Job: the axle at each front pivot of a four-bar prosthetic knee. There are two per leg, so 600 a year.

Measure from the middle of its length. It turns in two bought PTFE-lined bushes with 10 mm bores, which lie from 9 to 21 mm out on each side. A side link stands at each end, its inner face 21.1 mm out. Each link has a square seat, 8.00 mm across with 2.5 mm corner radii and 4.5 mm deep, and a 1.5 mm floor through which an M5 × 10 button-head screw passes. The two links must stay parallel and turn together through about 104 degrees.

The axle carries 3.3 kN at every step, shared by its ends, and 11 kN once. Side play of the links should be about 0.1 mm on each side. It gets no grease, and meets sweat and rain.

An ungreased pin in a PTFE lining needs a hard, smooth surface that does not rust: 420 stainless, turned, with the journal hardened and ground to 9.96 mm. That gives 0.04 mm of play.

The journal is 42 mm long and ends level with the bush flanges. Beyond it, squares of 8.03 mm press into the links' seats and lock both links to one angle. Their 2.5 mm corner radii keep them 9.3 mm across corners, inside the journal's diameter; sharp corners would need 11.4 mm.

The whole axle is 51.2 mm long. Its ends meet the floors of the seats, so the axle's length, not the screw's torque, sets the 0.1 mm of side play.

Each end is tapped M5, 11 mm deep; the screw engages 8.5 mm. At the middle of a bush, bending is 1.65 kN × 8.4 mm = 14 Nm on 91 mm³, about 150 MPa. Ends and journal are chamfered 0.3 mm to enter.

CAD program (CadQuery, mm):

```python
"""Front axle."""

import cadquery as cq

SQUARE_AF, SQUARE_R, SQUARE_PRESS, SIDE_LINK_SEAT = 8, 2.5, 0.03, 4.5  # the front axles' square ends, drawn home by their screws
PIVOT_D, PIVOT_PLAY, END_PLAY = 10, 0.04, 0.1
AXLE_CHAMFER, AXLE_THREAD, AXLE_DRILL = 0.3, 11, 14
FLANGE_T = 1
LINK_SCREW = 5
BARREL_L = 40
AXLE_D = PIVOT_D - PIVOT_PLAY
LINK_X = BARREL_L / 2 + FLANGE_T + END_PLAY
JOURNAL_L, FRONT_AXLE_L = BARREL_L + 2 * FLANGE_T, 2 * (LINK_X + SIDE_LINK_SEAT)


def square(af, length):
    return cq.Workplane("XY").box(af, af, length).edges("|Z").fillet(SQUARE_R)


def journal(length):
    return (
        cq.Workplane("XY")
        .cylinder(length, AXLE_D / 2)
        .edges("%CIRCLE")
        .chamfer(AXLE_CHAMFER)
    )


result = (
    square(SQUARE_AF + SQUARE_PRESS, FRONT_AXLE_L)
    .faces("|Z")
    .edges()
    .chamfer(AXLE_CHAMFER)
    .union(journal(JOURNAL_L))
)
for end in (">Z", "<Z"):
    result = (
        result.faces(end)
        .workplane(origin=(0, 0, 0))
        .cboreHole(LINK_SCREW - 2 * 0.4, LINK_SCREW, AXLE_THREAD, AXLE_DRILL)
    )
```
